A laser head slides up and down in a dovetail guide, and two of these screws, one 18 mm above the other, lock it by finger force alone. All distances are from the slide's centreline, along the screw.

The slide's side face is at 12.5 mm. The guide is tapped M3 from 12.7 mm out to its side face at 24 mm. Behind the guide, 5 mm from the screw's axis, stands a plate whose edge reaches out to 38.5 mm, and fingers must get round the head of the screw without hitting it.

Together the two screws must hold the slide against 20 N along the guide. Friction acts at the screw tip and at the slide's opposite face; take 0.15. The machine stands in smoke and is handled daily. 40,000 a year.

To hold 20 N, each screw must press with 20 / (2 x 2 x 0.15) = 33 N. Finger torque of 0.06 Nm on M3 gives about 0.06 / (0.2 x 0.003) = 100 N, so there is a threefold margin.

The shank is 27 mm long. With its tip on the slide, the underside of the head stands at 39.5 mm, 1 mm outside the plate's edge, where fingers can reach round it. The head is 8 mm across and 5.5 mm high with a knurled rim, which leaves 10 mm between the two heads.

Stainless steel 304 stands up to smoke and hands without plating. At this number the screw is cold headed from wire and its thread rolled, which wastes no bar. The shank is first reduced to 2.68 mm, the diameter from which an M3 thread rolls up to size. The last 1 mm under the head stays at that diameter, as the rolling dies can't run up to the head. The tip is chamfered to start easily.

The part in FreeCAD (millimetres):

```python
"""Thumbscrew. M3, rolled to a millimetre short of its head, whose knurl is drawn smooth.
The screw's axis is z, and z = 0 is the underside of the head, 39.5 from the slide's centreline when the tip is on the slide; the shank runs toward -z, to the slide."""

import FreeCAD as App
import Part
from FreeCAD import Vector

THUMB_D = 8
THUMB_H = 5.5
THUMB_L = 27
THUMB_NECK = 2.68
THUMB_HEAD = [(THUMB_NECK / 2, 0), (THUMB_D / 2 - 0.4, 0), (THUMB_D / 2, 0.4), (THUMB_D / 2, THUMB_H - 0.4), (THUMB_D / 2 - 0.4, THUMB_H), (0, THUMB_H)]
profile = [(0, -THUMB_L), (1.2, -THUMB_L), (1.5, 0.3 - THUMB_L), (1.5, -1), (THUMB_NECK / 2, -1), *THUMB_HEAD]

wire = Part.makePolygon([Vector(x, 0, z) for x, z in profile + profile[:1]])
result = Part.Face(wire).revolve(Vector(0, 0, 0), Vector(0, 0, 1), 360)
Part.show(result)
```
